Design the shaft from which two small air cylinders hang on a glass handler's tilting head. Everything is measured from the shaft's middle. The cylinders' eyes are centred at ±110 mm; each is 32 mm wide with a 16 mm bore, and swivels on the shaft by less than a degree as the head tilts. They must come off for service.

The shaft is welded into two 6 mm steel cheeks, inner faces at ±32 mm. Their holes can be cut to suit whatever diameter you need. Each cylinder pulls square to the shaft with 3.3 kN. Rain reaches it. One per machine, 60 machines a year.

The eyes overhang the cheeks, so bending at the cheeks' outer faces decides the diameter: 3.3 kN × 72 mm = 238 N m. A 30 mm bar of S355 sees 90 MPa there.

Each end is turned down to a 15.93 mm journal, 33 mm long. That leaves 0.5 mm of play on either side of the eye. The shoulder is 16.5 mm from the eye's centre, where 54 N m makes about 137 MPa in the journal.

An M10 thread in each end takes a screw and a large washer to keep the eye on. The thread is 22 mm deep, and its drilled core stops short of the shoulder, where the journal is most stressed.

Bright bar needs no turning on the 187 mm between the journals, so only the ends are machined.

Bare S355 rusts in the rain, and a rusted journal would not let go of its eye. So the shaft is painted with the cheeks after welding. Its journals are masked, as their 0.07 mm of clearance leaves no room for paint, and greased each time the eyes go on. The caps that mask them also keep paint out of the threads.

The model, in CadQuery:

```python
"""Cross shaft."""

from math import radians, tan
import cadquery as cq

END_PLAY = 0.5
BOLT_D = 16
AXLE_THREAD = (10, 22, 28)  # in each end of the shaft: size, depth, drilled depth
TILT_X = 110
CROSS_SHAFT_D = 30
TILT_EYE_W = 32
CROSS_SHAFT_L = 2 * TILT_X + TILT_EYE_W + 2 * END_PLAY


def barrel(d, length, c=0.5):
    """A cylinder centred on the origin along z; c breaks its outer edges."""
    return cq.Workplane("XY").cylinder(length, d / 2).edges("%CIRCLE").chamfer(c)


def blind_hole(d, depth, drilled):
    """A tapped hole down from the origin, with the tap drill's run-on and point."""
    core = d - {5: 0.8, 10: 1.5, 16: 2}[d]
    return (
        cq.Workplane("XZ")
        .polyline([
            (0, 0),
            (d / 2, 0),
            (d / 2, -depth),
            (core / 2, -depth),
            (core / 2, -drilled),
            (0, -drilled - core / 2 / tan(radians(59))),
        ])
        .close()
        .revolve(360, (0, 0, 0), (0, 1, 0))
    )


def make_cross_shaft():
    journal = (BOLT_D - 0.07, TILT_EYE_W + 2 * END_PLAY)  # masked when the shaft is painted, then greased
    shaft = barrel(journal[0], CROSS_SHAFT_L).union(barrel(CROSS_SHAFT_D, CROSS_SHAFT_L - 2 * journal[1]))
    hole = blind_hole(*AXLE_THREAD).translate((0, 0, CROSS_SHAFT_L / 2))
    return shaft.cut(hole).cut(hole.mirror("XY"))


result = make_cross_shaft()
```
